This gear is the last but one in a micro servo's reduction. It slows its driver 3:1 and drives the output wheel at 3.2:1, running free on a fixed steel pin 1.0 across. Datum: centre of its underside, z up, in mm.

Both neighbours are glass-filled PBT, on one axis 5.8 away:

- Driver: 12 teeth, module 0.25, shift 0.2, tip radius 1.8, z −0.3 to 2.1.
- Output wheel: 29 teeth, module 0.3, shift −0.2, tip radius 4.63, z 2.3 to 5.9.

Below, another gear's collar ends at z −0.05; above, the case roof is at z 6.1. The wall leaves a radius of 4.8 up to z 2.5 and 2.0 above that.

It carries 42 mN·m at stall, in both directions, greased. 200,000 a year.

The ratios set 36 teeth on the wheel and 9 on the pinion. At stall the pinion pushes with 42 / 1.37 = 31 N, so its teeth run the full 3.6 mm of the output wheel. The wheel sees only 42 / 4.35 = 10 N and needs a 2.0 mm face.

Both neighbours are filled PBT, so I take nylon with 30% glass: strong enough, and not a like pair. Wheel and pinion are one moulding, which leaves no joint to slip.

Standard centres for 36 and 12 teeth would be 6.0 mm. A shift of −0.88 brings the wheel in to 5.8. The pinion is shifted +0.55, which thickens its roots and leaves 0.6 mm of rim round the 1.03 mm bore.

A plain collar 0.15 mm high takes the end thrust, so the teeth never touch the roof. The gate sits in a shallow well underneath, where its stub cannot rub.

CAD program (FreeCAD, mm):

```python
"""Third gear."""

import FreeCAD as App
import Part
from FreeCAD import Vector
from math import acos, cos, pi, radians, sin, tan

PRESSURE_ANGLE, THINNING = 20, 0.05  # each tooth is thinned by so many modules for backlash
THIRD_WHEEL = dict(module=0.25, count=36, shift=-0.88, tip_r=4.44, root_r=3.95)
LAST_PINION = dict(module=0.3, count=9, shift=0.55, tip_r=1.77, root_r=1.12)
GEAR1_FACE = 0.7
GEAR2_FACE = 1.1
GEAR3_FACE = 2.0
END_FLOAT, WHEEL_GAP = 0.05, 0.3  # three end floats lie in each stack; two neighbouring wheels can close by four at most
GEAR1_Z = 14.2
GEAR2_Z = GEAR1_Z + GEAR1_FACE + WHEEL_GAP
GEAR3_Z = GEAR2_Z + GEAR2_FACE + WHEEL_GAP
RUNNING = 0.03
SNUG = 0.02
LEAD_IN = 0.15
GATE_X, GATE_WELL_D, GATE_WELL_DEPTH = -2.6, 1.4, 0.25  # a gate's stub stays in this well; its weld line runs down the middle of a tooth
COLLAR_H = 0.15  # a plain collar on each pinion takes the end thrust
PIN_D = 1.0
GEAR_ROOF_Z = 22.7


def mouth(x, y, z, d, way):
    """The lead-in of a hole of diameter d that opens at z and runs up (1) or down (-1) from there."""
    return Part.makeCone(d / 2 + LEAD_IN, d / 2, LEAD_IN, Vector(x, y, z), Vector(0, 0, way))


def polar(r, angle):
    return Vector(r * cos(angle), r * sin(angle), 0)


def spline(points):
    curve = Part.BSplineCurve()
    curve.interpolate(points)
    return curve.toShape()


def gear_plan(module, count, shift, tip_r, root_r):
    """Involute teeth whose roots are one arc, tangent to both flanks; the first tooth points to +x."""
    alpha, pitch = radians(PRESSURE_ANGLE), 2 * pi / count
    pitch_r = module * count / 2
    base_r, thickness = pitch_r * cos(alpha), module * (pi / 2 + 2 * shift * tan(alpha) - THINNING)

    def roll(r):
        return acos(min(base_r / r, 1))

    def half_angle(r):
        return thickness / (2 * pitch_r) + tan(alpha) - alpha - tan(roll(r)) + roll(r)

    def root_under(r):
        """How deep the arc reaches that leaves the flanks at radius r."""
        gap = pitch / 2 - half_angle(r)
        return r * (cos(roll(r)) - sin(gap)) / cos(gap + roll(r))

    foot_r = min((root_r + module * k / 500 for k in range(500)), key=lambda r: abs(root_under(r) - root_r))
    start_r = max(base_r, foot_r)
    radii = [start_r + (tip_r - start_r) * share for share in (0, 0.03, 0.1, 0.25, 0.5, 0.75, 1)]
    rising, falling = ([polar(r, side * half_angle(r)) for r in radii] for side in (-1, 1))
    feet = polar(foot_r, half_angle(start_r)), polar(foot_r, pitch - half_angle(start_r))
    tooth = [
        spline(rising),
        Part.Arc(rising[-1], Vector(tip_r, 0, 0), falling[-1]).toShape(),
        spline(falling),
    ]
    root = Part.Arc(feet[0], polar(root_r, pitch / 2), feet[1]).toShape()
    if start_r > foot_r:
        tooth += [
            Part.LineSegment(falling[0], feet[0]).toShape(),
            root,
            Part.LineSegment(feet[1], polar(start_r, pitch - half_angle(start_r))).toShape(),
        ]
    else:
        tooth.append(root)
    edges = [edge.rotated(Vector(0, 0, 0), Vector(0, 0, 1), 360 * k / count) for k in range(count) for edge in tooth]
    return Part.Face(Part.Wire(edges))


wheel = THIRD_WHEEL
face = GEAR3_FACE
pinion = LAST_PINION
height = GEAR_ROOF_Z - END_FLOAT - GEAR3_Z
shaft_d = PIN_D

gear = gear_plan(**wheel).extrude(Vector(0, 0, face))
pinion_teeth = gear_plan(**pinion).translated(Vector(0, 0, face)).extrude(Vector(0, 0, height - COLLAR_H - face))
gear = gear.fuse(pinion_teeth).removeSplitter()
gear = gear.fuse(Part.makeCylinder(pinion["root_r"] - SNUG, height)).removeSplitter()
gear = gear.cut(Part.makeCylinder((shaft_d + RUNNING) / 2, height))
gear = gear.cut(mouth(0, 0, 0, shaft_d + RUNNING, 1))
gear = gear.cut(Part.makeCone(GATE_WELL_D / 2, GATE_WELL_D / 2 - GATE_WELL_DEPTH, GATE_WELL_DEPTH, Vector(GATE_X, 0, 0)))

result = gear
Part.show(result)
```
